The user switches a small drone on through this key in its back. Take the end of the switch's plunger as datum, z up. The plunger is 2.5 mm across, moves 0.25 mm and needs 3.2 N; the switch body is 4.5 mm square, with its top at z -2, on a board at z -5. Above lies a 0.9 mm wall with a 4.7 mm round hole on the same axis. Its outer face is at z 5.2 on the axis and falls 14° toward the tail. The key must stay in when the drone is turned over, must not rotate, carries the power mark, and takes a 30 N push. 200,000 a year.

The key rides on the plunger itself, so the feel is the switch's own 3.2 N and there is no gap to set. A 2.47 mm socket, 1.3 mm deep, presses on the 2.5 mm plunger. Its shoulder carries 30 N on about 2.2 mm², or 13 MPa, which moulded ABS takes.

The cap is 4.3 mm across at its foot and, with 0.6° of draft, 4.17 mm in the hole, which leaves about 0.26 mm all round. It stands 0.5 mm proud and is cut at 14° to match the back, so it is still proud when pressed. A 1.8 mm core keeps its section thin.

Two legs straddle the switch with 0.15 mm each side and stop the key turning more than about 7.5° either way, so the slanted top and the sunk mark stay only roughly in line. Legs 4 mm wide instead of 2 mm would hold it to about 4°. Two ears under the wall keep it captive. They clear it by about 0.5 mm, less than the socket's depth, so the key can't leave the plunger.

The model, in FreeCAD:

```python
"""Power key. Pressed on the switch's plunger, whose end is its origin; the gap round it is the ring of the power mark."""

import math
import FreeCAD as App
import Part
from FreeCAD import Vector

BUTTON_Z = 35.8
BUTTON_SLOPE = -14
BOARD_T = 0.8
MAIN_Z = 24.8
SWITCH_W = 4.5
SWITCH_H = 5
PLUNGER_D = 2.5
KEY_D, KEY_PROUD, KEY_Z = 4.3, 0.5, MAIN_Z + BOARD_T + SWITCH_H  # a back thin enough for a fingertip would not fill, so the power mark is a cap on the switch
KEY_GRIP, KEY_PRESS, KEY_CORE_D, KEY_LEG_W, KEY_LEG_T, KEY_LEG_L, KEY_EAR_Z = 1.3, 0.03, 1.8, 2, 1, 1.5, 34.1


def tan(angle):
    return math.tan(math.radians(angle))


def whole(half):
    """A symmetric outline from its +x half."""
    return [*half, *[(-x, y) for x, y in reversed(half)]]


def polygon(points):
    """A closed wire through the points."""
    points = [Vector(*p) for p in points]
    return Part.makePolygon([*points, points[0]])


def block(x0, x1, y0, y1, z0, z1, lean, at):
    """A block, true at height `at`, that narrows upward by `lean` degrees."""
    wires = []
    for z in (z0, z1):
        d = (z - at) * tan(lean)
        wires.append(polygon([(x0 + d, y0 + d, z), (x1 - d, y0 + d, z), (x1 - d, y1 - d, z), (x0 + d, y1 - d, z)]))
    return Part.makeLoft(wires, True, True)


def across(points, x0, x1):
    """A side view (y, z) drawn along x."""
    return Part.Face(polygon([(x0, *p) for p in points])).extrude(Vector(x1 - x0, 0, 0))


def post(d, z0, z1, lean):
    """A round post, d across at z0, that narrows toward z1."""
    return Part.makeCone(d / 2, d / 2 - (z1 - z0) * tan(lean), z1 - z0, Vector(0, 0, z0))


def turned(points):
    """A profile (radius, z) revolved about the upright axis."""
    return Part.Face(polygon([(r, 0, z) for r, z in points])).revolve(Vector(0, 0, 0), Vector(0, 0, 1), 360)


def slot(length, width):
    """A round-ended slot along y, centred on the origin."""
    r, s = width / 2, (length - width) / 2
    return Part.Face(Part.Wire([
        Part.Arc(Vector(r, s, 0), Vector(0, s + r, 0), Vector(-r, s, 0)).toShape(),
        Part.LineSegment(Vector(-r, s, 0), Vector(-r, -s, 0)).toShape(),
        Part.Arc(Vector(-r, -s, 0), Vector(0, -s - r, 0), Vector(r, -s, 0)).toShape(),
        Part.LineSegment(Vector(r, -s, 0), Vector(r, s, 0)).toShape(),
    ]))


height, reach = BUTTON_Z + KEY_PROUD - KEY_Z, SWITCH_W / 2 + 0.15
top = App.Placement(Vector(0, 0, height), App.Rotation(Vector(1, 0, 0), BUTTON_SLOPE))
socket = (PLUNGER_D - KEY_PRESS) / 2

key = post(KEY_D, -KEY_GRIP, height + 1, 0.6)
key = key.cut(Part.makeBox(20, 20, 10, Vector(-10, -10, 0)).transformed(top.toMatrix()))
key = key.makeFillet(0.4, [e for e in key.Edges if e.CenterOfMass.z > height - 0.5])

yoke = [(reach, -KEY_GRIP), (reach, -KEY_GRIP - KEY_LEG_L), (reach + KEY_LEG_T, -KEY_GRIP - KEY_LEG_L), (reach + KEY_LEG_T, KEY_LEG_T - KEY_GRIP)]
key = key.fuse(across(whole(yoke), -KEY_LEG_W / 2, KEY_LEG_W / 2)).removeSplitter()  # its legs straddle the switch and keep it from turning
key = key.fuse(block(-reach - KEY_LEG_T, reach + KEY_LEG_T, -KEY_LEG_T / 2, KEY_LEG_T / 2, -KEY_GRIP, KEY_EAR_Z - KEY_Z, 0.5, 1)).removeSplitter()  # two ears under the shell keep it on the plunger
key = key.cut(turned([(0, -KEY_GRIP), (socket + 0.2, -KEY_GRIP), (socket, 0.3 - KEY_GRIP), (socket, 0), (KEY_CORE_D / 2, 0), (KEY_CORE_D / 2 - 0.05, height - 1.4), (0, height - 1.4)]))

mark = top * App.Placement(Vector(0, -0.6, -0.2), App.Rotation())
key = key.cut(slot(2, 0.5).transformed(mark.toMatrix()).extrude(Vector(0, 0, 1)))

result = key.removeSplitter()
Part.show(result)
```
